A rubber bellows closes the neck of an outdoor robot. Its upper lip must be held tight against the underside of the moving head, all the way round, so that no rain creeps in.

The datum is the bellows' axis.

- The lip is 2 mm thick, points inward, and ends at a radius of 115 mm.
- The bellows' wall starts at a radius of 125 mm and folds as the head tilts. It must not be pinched or cut.
- The head has six M4 nuts, evenly spaced at a radius of 119.5 mm. The lip has holes to match, and the screws come from below.
- The lip seals with about 0.1 N on each millimetre of its length.
- The part must come off when the bellows is changed.

Sixty a year.

Screws alone would pinch the rubber at six points and let it lift between them. A flat ring spreads their force. It is cut by laser from 3 mm 5052 aluminium, with nothing to bend or machine. It is then tumbled, so that no burr or sharp edge cuts the rubber.

The inside follows the lip's edge at 230 mm across. The outside is 248 mm, which leaves 1 mm to the bellows' wall, so the folds don't catch on it. That makes the ring 9 mm wide, with the 4.5 mm holes in its middle and room for an M4 button head of 7.6 mm.

The thickness and the number of screws come from the span. On the head's six nuts alone, neighbouring screws would be 125 mm apart along the ring. With 0.1 N/mm on it, a 9 × 3 mm strip held at both ends bows 0.1 × 125⁴ / (384 × 70,000 × 20.25) = 0.04 mm. That is too much for the lip. Its rubber has a stiffness of about 4 N/mm², so 0.1 N/mm on a width of 9 mm squeezes its 2 mm by only 0.1 / 9 / 4 × 2 = 0.006 mm. With six screws, the ring would let the lip go slack between them, and tightening them harder would only bow it more.

So the ring has twelve holes, one every 30°. The span is then 63 mm and the bow a sixteenth, 0.003 mm, which is less than the squeeze, so the lip stays pressed all the way round.

Every second hole meets one of the head's six nuts. The head's designer is asked for six more M4 nuts, midway between those and at the same radius, and the bellows' designer for six more 4.5 mm holes in the lip. The ring seals only with all twelve screws in.

The part in CadQuery (millimetres):

```python
"""Bellows ring."""

import cadquery as cq

CLEAR = {3: 3.4, 4: 4.5, 5: 5.5, 6: 6.6, 8: 9, 10: 11}

BELLOWS_RING = (230, 248)
BELLOWS_SCREWS = (119.5, 12)  # between only six, the ring would bow and the lip go slack

RING_T = 3


def make_bellows_ring():
    return (
        cq.Workplane("XY")
        .circle(BELLOWS_RING[1] / 2)
        .circle(BELLOWS_RING[0] / 2)
        .extrude(RING_T)
        .cut(
            cq.Workplane("XY")
            .polarArray(BELLOWS_SCREWS[0], 0, 360, BELLOWS_SCREWS[1])
            .circle(CLEAR[4] / 2)
            .extrude(RING_T)
        )
    )


result = make_bellows_ring()
```
